In a silicon crystal furnace, argon must be led down close round the growing crystal and out across the melt, while the crystal is shaded from the heater. The part hangs in a graphite ring with a 297 mm bore, whose top is the datum; insulation above the ring leaves a 332 mm opening. The crystal is 105 mm across. The melt is held 238 mm below the datum, and the gas needs a gap of about 30 mm above it. The crucible, 289 mm inside, rises until its rim is 34 mm below the datum. No dust may fall into the melt. It is lifted out at every charge; 20 a year.

The part has to be narrow at the melt and wide at its seat, so it is a cone turned from an isostatic graphite tube.

The lip is 208 mm below the seat, which leaves the 30 mm gap. Its 150 mm opening gives the gas 22 mm all round the crystal. From there the wall, 10 mm thick at the lip, opens to 296 mm, half a millimetre clear of the ring's bore on each side.

The cone must also clear the crucible. When the rim is highest, the cone is 278 mm across at that level, so 5.5 mm remain on each side. A lip wider than about 227 mm inside would touch.

A 330 mm brim, 10 mm thick, rests on the ring and needs no fastening, so the part lifts straight out. The graphite is left bare; whether it sheds dust into the melt is to be tested.

The model, in CadQuery:

```python
"""Funnel shield. Its lip is 76 above the rim of the lowered crucible, where 20 kg of chunks stand 62 above it at most. Once they have melted, the crucible rises until the melt is 30 under the lip.
Here z = 0 is the lip's lower edge and z points up; the datum, the ring's top, is at z = 208."""

import cadquery as cq

SHIELD_TOP = 1820
FUNNEL_Z = 1627

FUNNEL_LIP, FUNNEL_MOUTH, FUNNEL_D, FUNNEL_BRIM, FUNNEL_T = 150, 286, 296, 330, 10

high, lip, r, brim = SHIELD_TOP + 15 - FUNNEL_Z, FUNNEL_LIP / 2, FUNNEL_D / 2, FUNNEL_BRIM / 2

result = (
    cq.Workplane("XZ")
    .polyline([
        (lip, 0),
        (lip + FUNNEL_T, 0),
        (r, high - 5),
        (r, high),
        (brim, high),
        (brim, high + FUNNEL_T),
        (FUNNEL_MOUTH / 2, high + FUNNEL_T),
    ])
    .close()
    .revolve(360, (0, 0, 0), (0, 1, 0))
)
```
